Two neighbouring fin packs of an air conditioner's coil are joined into one refrigerant path by this part. It ends in two parallel copper sockets, level with each other, 22.2 mm between centres, 6.1 mm in bore and 6 deep, and is brazed into both. R32 flows through it at up to 4.15 MPa, coming from 6 mm tube with a 5.2 bore, and 200,000 are needed a year.

The joint must be tight for life and no narrower than the tube before it. A plain U of soft copper tube, 6 × 0.4, does that: it keeps the 5.2 bore and fits the sockets with 0.05 mm a side, a gap that brazing metal fills by itself.

The sockets' spacing sets the bend at 11.1 mm radius, 1.85 tube diameters. The outer wall stretches by 3 / 11.1 = 27 %, which soft copper bears, and thins to about 0.31. There the stress is 4.15 × 5.2 / (2 × 0.31) = 35 MPa, against some 200 at break.

Each leg is 12 mm straight: 6 go into the socket and 6 stay outside, so that the bend's distorted section keeps clear of the joint. The part is cut and bent in one pass on a tube bender.

The model, in CadQuery:

```python
"""Front crossover."""

import math

import cadquery as cq

DUCT = (-343, 247)  # the two end walls
DUCT_X = sum(DUCT) / 2
TUBE_D, TUBE_WALL = 6, 0.4
TUBE_PITCH, ROW_PITCH, ROW_TUBES = 21, 12.7, 4
FINS = 390
FIN_PITCH = 1.5
FIN_T = 0.15
SLAB_L = ROW_TUBES * TUBE_PITCH
PACK = (FINS - 1) * FIN_PITCH + FIN_T
SLAB_FOOT, SLAB_LEANS, SLAB_GAP = (-158, 90), (0, 40, 135), 0.3
HOLES = [(TUBE_PITCH * (k + 0.25 + row / 2), ROW_PITCH * (row + 0.5)) for row in (0, 1) for k in range(ROW_TUBES)]
END_T = 0.8
PACK_X = (DUCT_X - PACK / 2, DUCT_X + PACK / 2)
STUB = 10
BEND_LEG = 12
MOUTH = PACK_X[1] + END_T + STUB


def slab_planes():
    """Each fin pack's place: x along its length, y outward, z along the tubes."""
    start, planes = cq.Vector(PACK_X[0], *SLAB_FOOT), []
    for lean in SLAB_LEANS:
        a = math.radians(lean)
        planes.append(cq.Plane(start, xDir=(0, math.sin(a), math.cos(a)), normal=(1, 0, 0)))
        start = planes[-1].toWorldCoords((SLAB_L + SLAB_GAP, 0))
    return planes


SLABS = slab_planes()


def on_slab(slab, spot, x=MOUTH):
    return SLABS[slab].toWorldCoords((*spot, x - PACK_X[0]))


def u_bend(span, leg):
    path = (
        cq.Workplane("XZ")
        .lineTo(0, leg)
        .threePointArc((span / 2, leg + span / 2), (span, leg))
        .lineTo(span, 0)
    )
    return cq.Workplane("XY").circle(TUBE_D / 2).circle(TUBE_D / 2 - TUBE_WALL).sweep(path)


CROSSINGS = [(on_slab(s, HOLES[-1]), on_slab(s + 1, HOLES[0])) for s in range(2)]
ends = CROSSINGS[0]

result = u_bend((ends[1] - ends[0]).Length, BEND_LEG)
```
